A skin is wanted for the liner panel on the right-hand side wall of a belt tray. Polished buckles rub against it, so it must be soft, and no cut edge may show.

- It covers a 1 mm card with four straight edges: 167.2 mm along the foot, 91.7 mm high at one end and 38.3 mm at the other, both ends square to the foot. Seen from inside the tray, the tall end is on the left.
- Behind the card, a 1 mm filler starts about 12 mm in from the card's edges. The skin must stay off it.
- Only 1 mm of space is left beyond the card's edges for the skin.
- The card is covered by hand; 2,000 a year.

I choose polyester suede, 0.5 mm thick. It is soft on polished metal and folds round a 1 mm card within the 1 mm allowed beyond the edge.

The skin covers the face and turns 10 mm behind all four edges. That is enough to glue by hand and stays 2 mm short of the filler.

The corners need care because they are not all square. At the top of the tall end the card's angle is only about 72 degrees. There, two 10 mm turn-ins meet without overlapping only if each is cut back by 10/tan 36° = 13.8 mm. An ordinary 45-degree mitre would pile up, so I cut every end back by 15 mm. The folds also stop 0.5 mm short of each corner, so they don't crowd each other.

A laser cuts the fine corner reliefs and seals the polyester's edges in the same pass.

The part in FreeCAD (millimetres):

```python
"""Right lining, drawn face down: the face seen from inside the tray is at z = -0.5.

Seen from +Z, which is from behind, the tall end is therefore on the right, at +x. The foot lies at y = 5, with x = 0 at its middle.
"""

import math
import FreeCAD as App
import Part
from FreeCAD import Vector

DEPTH = 180
BACK_HEIGHT = 100
FRONT_HEIGHT = 46
KNEE = 5  # level at each end of a side's rim
LINER_DROP = 1  # liners below the rim
WALL = 4  # MDF inside the walls
BOARD = 3  # MDF inside base, rails, dividers and ramp
THIN_CARD = 0.5  # card on and under the base
SKIN = 0.5  # leather and suede
FOLD = 0.5  # inside radius of every fold; the boards' edges are sanded to it but drawn sharp
PAD_PLAY = 0.8  # liners and floor pad are this much shorter than their room
LINING_TURN = 10  # suede turned behind a card
LINING_MITRE = 15  # cut back at each end of that turn-in
RELIEF = 0.5  # a liner's fold stops this short of a corner
BOX_Z = 2 * SKIN
BOX_DEPTH = DEPTH - 2 * SKIN
BOX_BACK, BOX_FRONT = BACK_HEIGHT - SKIN - BOX_Z, FRONT_HEIGHT - SKIN - BOX_Z
RIM_RUN = BOX_DEPTH - 2 * KNEE  # the sloping part of a side
RIM_SLOPE = math.atan((BOX_BACK - BOX_FRONT) / RIM_RUN)
ROUND = FOLD + SKIN  # outside radius of a fold
OPEN_DEPTH = BOX_DEPTH - 2 * (WALL + SKIN)
FLOOR_Z = BOX_Z + BOARD + THIN_CARD + SKIN
PAD_DEPTH = OPEN_DEPTH - PAD_PLAY - 2 * ROUND
PAD_FOOT = FLOOR_Z - BOX_Z + ROUND


def side(width, bottom, drop):
    """A side, whose top runs drop below the box's rim: sloping, and level beside the back and front walls."""
    end, knee = width / 2, min(width, RIM_RUN) / 2
    middle, rise = (BOX_BACK + BOX_FRONT) / 2 - drop, knee * math.tan(RIM_SLOPE)
    high, low = middle + rise, middle - rise
    return list(dict.fromkeys([(-end, bottom), (-end, high), (-knee, high), (knee, low), (end, low), (end, bottom)]))


def mirrored(outline):
    return [(-x, y) for x, y in reversed(outline)]


def edges_of(outline):
    return zip(outline, outline[1:] + outline[:1])


SIDE_PAD = side(PAD_DEPTH, PAD_FOOT, FOLD + LINER_DROP)


def polygon(points):
    return Part.Face(Part.makePolygon(points + points[:1]))


def flap(edge, reach, short, mitre):
    """Folds an edge up and back over the skin, less short at each end, into a flap."""
    a, b = (Vector(x, y, 0) for x, y in edge)
    along, middle = b - a, (a + b) * 0.5
    x = along.Length / 2 - short
    along.normalize()
    up = Vector(0, 0, 1)
    outward = up.cross(along)

    def at(run, out, height):
        return middle + along * run + outward * out + up * height

    profile = Part.Wire([
        Part.Arc(at(-x, 0, -SKIN), at(-x, ROUND, FOLD), at(-x, 0, FOLD + ROUND)).toShape(),
        Part.LineSegment(at(-x, 0, FOLD + ROUND), at(-x, 0, 2 * FOLD)).toShape(),
        Part.Arc(at(-x, 0, 2 * FOLD), at(-x, FOLD, FOLD), at(-x, 0, 0)).toShape(),
        Part.LineSegment(at(-x, 0, 0), at(-x, 0, -SKIN)).toShape(),
    ])
    fold = Part.Face(profile).extrude(along * (2 * x))
    turn_in = polygon([
        at(-x, 0, 2 * FOLD),
        at(mitre - x, -reach, 2 * FOLD),
        at(x - mitre, -reach, 2 * FOLD),
        at(x, 0, 2 * FOLD),
    ]).extrude(up * SKIN)
    return fold.fuse(turn_in)


outline = mirrored(SIDE_PAD)

skin = polygon([Vector(x, y, 0) for x, y in outline]).extrude(Vector(0, 0, -SKIN))
for edge in edges_of(outline):
    skin = skin.fuse(flap(edge, LINING_TURN, RELIEF, LINING_MITRE))

result = skin.removeSplitter()
Part.show(result)
```
